- Holds a valve rod, travels straight, then rocks it 1.4 degrees to press a gate shut. It must stay locked without air.
- Datum: the rocking axis; distances run backward.
- Rod: 34.98 mm tail to 50.5 mm, 6 mm cross pin at 34 mm. A 52 mm bellows surrounds it up to 12.9 mm.
- Pivots: 12 mm pins on the axis, with rollers in tracks 32.06 mm high. The rails' faces are 100 mm apart.
- Drive: two 32 x 15 mm rollers, centred 42.3 mm off the middle. Their shaft stays at 69 mm in travel and moves level to 60 mm for the press. A yoke 69.6 mm wide fills the space between them. Two more such rollers on the same shaft run in the tracks, centred 57.3 mm off the middle.
- Four springs, 12.5 mm across, at ±25.5 by ±15 mm; rear ends at 76 mm, length 47 mm in travel.
- Rocking must be impossible until the pivots stop. Then notches in the upper track walls stand at 80.8 to 87.1 mm, 18.5 mm high.
- Covers: 27 mm above and below.
- Cylinder: with the valve fully open, its face stands at 90 mm.
- Peak: 3.2 kN on the gate, 168 mm ahead.

Each drive roller pushes with 3.2 x 168 / 60 / 2 = 4.5 kN on a curved flank, so I choose hardened 440C: milled, hardened, then wire-cut and ground.

The slots turn 9 mm of roller travel into the rock. They follow an 18.7 mm arc that starts at 23 degrees and ends 3.5 degrees past centre, where the load holds the rollers in. One cut through both arms keeps the slots alike. The price is a crest of only 2.7 mm radius, at about 2.2 GPa.

A key 5 mm wide stands out from each flank, 0.1 mm under the track's upper wall. It blocks rocking until it meets the notch. Its underside, 10 mm above the axis, clears the shaft's outer rollers by 0.4 mm.

The 36 mm web holds the rod in a 35 mm bore and the springs in pockets 14 mm wide and 20 mm deep. The front fork opens 63.6 mm round the bellows. The body is 48 mm high, and its arms step down at the rear to leave the key's top, so the rocking tail stays 1 mm inside the covers.

CAD program (FreeCAD, mm):

```python
"""Carrier."""

import FreeCAD as App
import Part
from FreeCAD import Vector
import math


def polar(r, angle):
    """A vector in the XZ plane, its angle in degrees from x towards z."""
    return Vector(r * math.cos(math.radians(angle)), 0, r * math.sin(math.radians(angle)))


X = Vector(1, 0, 0)
Y = Vector(0, 1, 0)
QUENCH_R = 0.762
SLIP = 0.02
CAM_TRAVEL = 9
TILT, LOCK = 1.4, 3.5  # the rod's rock, which also takes up its own spring and play, and the cam's angle past centre
ARM = 60
ROLLER_D = 32
PIN_D = 12
TRACK_W = ROLLER_D + 0.06
CAM_END = polar(ARM, -TILT)
CAM_CHORD = Vector(ARM + CAM_TRAVEL, 0, 0) - CAM_END
CAM_SWEEP = 2 * (math.degrees(CAM_CHORD.getAngle(X)) + TILT + LOCK)
CAM_R = CAM_CHORD.Length / 2 / math.sin(math.radians(CAM_SWEEP / 2))
CAM_CENTRE = CAM_END + polar(CAM_R, 90 - TILT - LOCK)
CAM_OVERRUN = 1.5  # degrees of slot past the rollers' locked place, so that its end does not stop them
KEY_FRONT, KEY_REAR, KEY_LOW, KEY_H, KEY_PLAY, KEY_R = 82, 87, 10, 5, 0.1, 0.15
KEY_TOP = TRACK_W / 2 - KEY_PLAY
KEY_LEAN = KEY_TOP / KEY_REAR  # its back and the notch's follow its swing about the pivot
PLATE_Y = 65
RAIL_T = 15
MOVING_X = 7
MOVING_T = 5.9
MOVING_PLAY = 0.1
CARRIER_FRONT, CARRIER_REAR, CARRIER_H, WEB_REAR = -13, 89.5, 48, 49
WEB_FRONT = MOVING_X + MOVING_T + MOVING_PLAY
FORK_IN, ARM_IN, ARM_OUT, ROOT_R = 31.8, 35, PLATE_Y - RAIL_T - 0.2, 1.524
PIN_SEAT = PIN_D - 0.03
SPRING_AT = (25.5, 15)
SPRING_POCKET = 14
CARRIER_POCKET = 20
TAIL_D = 35
ROD_PIN_X = 34
ROD_PIN_D = 6
SIDES = (-1, 1)
SPRINGS = [(s * SPRING_AT[0], t * SPRING_AT[1]) for s in SIDES for t in SIDES]


def across(wire):
    """A cutter through the whole width, from an outline in the XZ plane."""
    return Part.Face(wire.translated(Vector(0, -PLATE_Y, 0))).extrude(Vector(0, 2 * PLATE_Y, 0))


def round_bottomed(d, depth):
    """A cutter for a blind hole in a hardened piece."""
    hole = Part.makeCylinder(d / 2, depth, Vector(-depth, 0, 0), X)
    return hole.makeFillet(QUENCH_R, [e for e in hole.Edges if e.BoundBox.XMax < -depth + 0.01])


def cam_slot():
    start = 270 - TILT - LOCK - CAM_OVERRUN
    end = start + CAM_SWEEP + CAM_OVERRUN
    middle = (start + end) / 2
    half = TRACK_W / 2
    inner, outer = CAM_R - half, CAM_R + half

    def at(r, angle):
        return CAM_CENTRE + polar(r, angle)

    arcs = [
        Part.Arc(at(outer, start), at(outer, middle), at(outer, end)),
        Part.Arc(at(outer, end), at(CAM_R, end) + polar(half, end + 90), at(inner, end)),
        Part.Arc(at(inner, end), at(inner, middle), at(inner, start)),
        Part.Arc(at(inner, start), at(CAM_R, start) + polar(half, start - 90), at(outer, start)),
    ]
    return across(Part.Wire([arc.toShape() for arc in arcs]))


def key_back(z):
    return KEY_REAR - KEY_LEAN * (z - KEY_TOP)


def key_corner():
    """Corners (x, z, radius) of the cut that leaves the key's top and back."""
    return [(KEY_FRONT - 1, CARRIER_H / 2 + 2, 0), (KEY_FRONT - 1, KEY_TOP, 1), (KEY_REAR, KEY_TOP, KEY_R), (key_back(0), 0, 0), (key_back(0), CARRIER_H / 2 + 2, 0)]


def rounded_polygon(corners):
    points = [Vector(x, 0, z) for x, z, _ in corners]
    shape = across(Part.makePolygon(points + points[:1]))
    for x, z, r in corners:
        if r:
            shape = shape.makeFillet(r, [e for e in shape.Edges if (e.CenterOfMass - Vector(x, 0, z)).Length < 0.01])
    return shape


slot, corner, pocket = cam_slot(), rounded_polygon(key_corner()), round_bottomed(SPRING_POCKET, CARRIER_POCKET)
carrier = Part.makeBox(CARRIER_REAR - CARRIER_FRONT, 2 * ARM_OUT, CARRIER_H, Vector(CARRIER_FRONT, -ARM_OUT, -CARRIER_H / 2))
keys = Part.makeBox(CARRIER_REAR - KEY_FRONT, 2 * (ARM_OUT + KEY_H), CARRIER_H / 2 - KEY_LOW, Vector(KEY_FRONT, -ARM_OUT - KEY_H, KEY_LOW))
carrier = carrier.fuse(keys).removeSplitter()

cutters = []
for x, half in ((WEB_FRONT - ARM, FORK_IN), (WEB_REAR + ARM, ARM_IN)):
    gap = Part.makeBox(2 * ARM, 2 * half, 2 * CARRIER_H, Vector(x - ARM, -half, -CARRIER_H))
    cutters.append(gap.makeFillet(ROOT_R, [e for e in gap.Edges if e.BoundBox.ZLength > CARRIER_H]))
cutters += [slot, corner]
cutters.append(Part.makeCylinder(PIN_SEAT / 2, 2 * PLATE_Y, Vector(0, -PLATE_Y, 0), Y))
cutters.append(Part.makeCylinder(TAIL_D / 2, WEB_REAR - WEB_FRONT, Vector(WEB_FRONT, 0, 0), X))
cutters += [pocket.translated(Vector(WEB_REAR, y, z)) for y, z in SPRINGS]
cutters.append(Part.makeCylinder((ROD_PIN_D + SLIP) / 2, 2 * CARRIER_H, Vector(ROD_PIN_X, 0, -CARRIER_H)))
for cutter in cutters:
    carrier = carrier.cut(cutter)

result = carrier.removeSplitter()
Part.show(result)
```
